Lower half of a drone's slide-in battery case. Users handle the pack loose, so flame class V-0 applies. 500,000 a year.

Datum: the pack's underside, centred in plan; the nose goes in first.

- Bay: 26 mm wide between its guides. Home is 30 mm ahead of centre, against two stops 9.8 to 14.8 mm off the centre line and 1.4 mm high. The floor is 1 mm thick, with a finger notch that starts 26.8 mm behind centre, 13 mm wide, and widens to the open tail.
- Lid: meets this part 5 mm up and must stay shut for good. Its skirt is 0.33 mm thick over the lowest 0.65 mm.
- Cell: 23.6 x 53.4 x 8.5 mm, centred 2.4 mm toward the tail.
- Protection board: 22.8 x 7.6 x 0.8 mm, upright across the nose, its rear face 25.2 mm ahead of centre.
- Contact socket on that board: 10.4 mm wide, centred 4.5 mm to the left, open to nose and underside.

A user may shove the tail with 60 N. A fingertip must be able to draw the pack out from below at the tail. A label goes underneath.

A 23.6 mm cell in a 26 mm bay leaves little for walls. They are 0.7 mm thick, and the case is 25.6 mm wide with 0.2 mm of play a side. Flame-rated PA6 flows well enough to fill such a wall when injection moulded.

The 60 N shove reaches the stops at the two front corners. Each bears on about 1.4 x 0.9 mm, a mean of 24 MPa. The socket's window ends 9.75 mm off centre, just short of the stops, so they press on whole wall.

The protection board stands in 1 mm slots between pairs of ribs. The window is 0.1 mm wider than the socket and locates it.

The rim carries a lip 0.35 mm thick and 0.5 mm high. A band round its foot overlaps the lid's skirt by 0.2 mm and melts under ultrasonic welding, which closes the case permanently.

A ridge 1 mm proud at the tail gives the fingertip its hold. The label lies in a 0.05 mm recess.

The model, in build123d:

```python
"""Battery tray."""

import functools
from math import radians, tan
from build123d import *

DRAFT = 0.6
PLAY = 0.1
PLUG_AT = (4.5, -29.4)
PACK, PACK_ROUND, PACK_EDGE, PACK_SPLIT = (25.6, 60, 10.8), 1.6, 0.5, 5
PACK_WALL = 0.7
PACK_LIP, LIP_PLAY = (0.35, 0.5), 0.02
WELD_SHEAR, WELD_DEPTH, WELD_LEAD_IN = 0.2, 0.25, 0.1  # the shear joint's interference, and the heights of its band and its bevel
WELD_TRAP = 0.15  # room over the lip for the melt
GRIP_HALF, GRIP_Y, GRIP_HIGH = (6.2, 5.2), (27.6, 29), 1
LABEL, LABEL_Y, LABEL_DEPTH = (22, 48), -1, 0.05
SAFETY_BOARD, SAFETY_BOARD_Y = (22.8, 7.6, 0.8), -25.2
CONTACTS = (10.4, 4, 4.5)
TAPER = tan(radians(DRAFT))


def outline(points, plane=Plane.XY, radius=0):
    """A polygon on a plane; a third number rounds that corner, radius rounds them all."""
    anticlockwise = sum(a[0] * b[1] - a[1] * b[0] for a, b in zip(points, [*points[1:], points[0]])) > 0
    with BuildSketch(plane) as sketch:
        with BuildLine():
            Polyline([p[:2] for p in points][::1 if anticlockwise else -1], close=True)
        make_face()
        for p in points:
            if r := (p[2] if len(p) > 2 else radius):
                fillet(sketch.vertices().sort_by_distance((*p[:2], 0))[0], r)
    return sketch.sketch


def box_between(xs, ys, zs):
    with BuildPart() as box:
        with Locations((min(xs), min(ys), min(zs))):
            Box(*(abs(b - a) for a, b in (xs, ys, zs)), align=Align.MIN)
    return box.part


def mirrored(half):
    """A whole outline from its left half."""
    return [*half, *[(-x, z) for x, z in reversed(half)]]


def pack_plan(z, inset=0):
    """Both halves lean in from the split."""
    inset += abs(z - PACK_SPLIT) * TAPER
    with BuildSketch(Plane.XY.offset(z)) as sketch:
        RectangleRounded(PACK[0] - 2 * inset, PACK[1] - 2 * inset, PACK_ROUND - inset)
    return sketch.sketch


def pack_half(z, inset=0):
    with BuildPart() as half:
        loft([pack_plan(PACK_SPLIT, inset), pack_plan(z, inset)], ruled=True)
    return half.part


def pack_room(z):
    """The room in a half, with round corners along its floor."""
    with BuildPart() as room:
        add(pack_half(z, PACK_WALL))
        fillet(room.edges().group_by(Axis.Z)[0 if z < PACK_SPLIT else -1], 0.3)
    return room.part


def socket_window():
    """The notch in the tray's nose that locates the socket."""
    half = CONTACTS[0] / 2 + PLAY / 2
    return box_between((PLUG_AT[0] - half, PLUG_AT[0] + half), (-PACK[1], SAFETY_BOARD_Y - SAFETY_BOARD[2] + PLAY / 2), (-1, PACK_SPLIT + 2))


def pack_lip(grow=0):
    """The step on the tray's rim: its top locates the lid, and a bevelled band round its foot melts into the lid's skirt."""
    with BuildPart() as lip:
        extrude(pack_plan(PACK_SPLIT, PACK_WALL - PACK_LIP[0] - grow), PACK_LIP[1] + (WELD_TRAP if grow else 0))
        if not grow:
            face = PACK_WALL - PACK_LIP[0]
            band = face - LIP_PLAY - WELD_SHEAR
            loft([Pos(0, 0, z) * pack_plan(PACK_SPLIT, inset) for z, inset in ((0, band), (WELD_DEPTH, band), (WELD_DEPTH + WELD_LEAD_IN, face))], ruled=True)
            extrude(pack_plan(PACK_SPLIT, PACK_WALL), PACK_LIP[1], mode=Mode.SUBTRACT)
    return lip.part


@functools.cache
def make_battery_tray():
    with BuildPart() as tray:
        add(pack_half(0))
        chamfer(tray.edges().group_by(Axis.Z)[0], PACK_EDGE)
        add(pack_room(PACK_WALL), mode=Mode.SUBTRACT)
        add(pack_lip())
        # A slot between two ribs at each end of the protection board
        for start in (SAFETY_BOARD_Y - SAFETY_BOARD[2] - PLAY - PACK_WALL, SAFETY_BOARD_Y + PLAY):
            add([box_between((side * (PACK[0] / 2 - 2.2), side * (PACK[0] / 2 - 0.6)), (start, start + PACK_WALL), (PACK_WALL, PACK_WALL + 2.8)) for side in (1, -1)])
        # The socket's window, the grip ridge and the label's recess
        add(socket_window(), mode=Mode.SUBTRACT)
        for z, half, lean in ((0, GRIP_HALF[0], 0), (-GRIP_HIGH, GRIP_HALF[1], 0.15)):
            with BuildSketch(Plane.XY.offset(z)):
                add(outline(mirrored([(half, GRIP_Y[0] + lean), (half, GRIP_Y[1] - lean)])))
        loft(ruled=True)
        with BuildSketch():
            with Locations((0, LABEL_Y)):
                RectangleRounded(*LABEL, 1.5)
        extrude(amount=LABEL_DEPTH, mode=Mode.SUBTRACT)
    return tray.part


result = make_battery_tray()
```
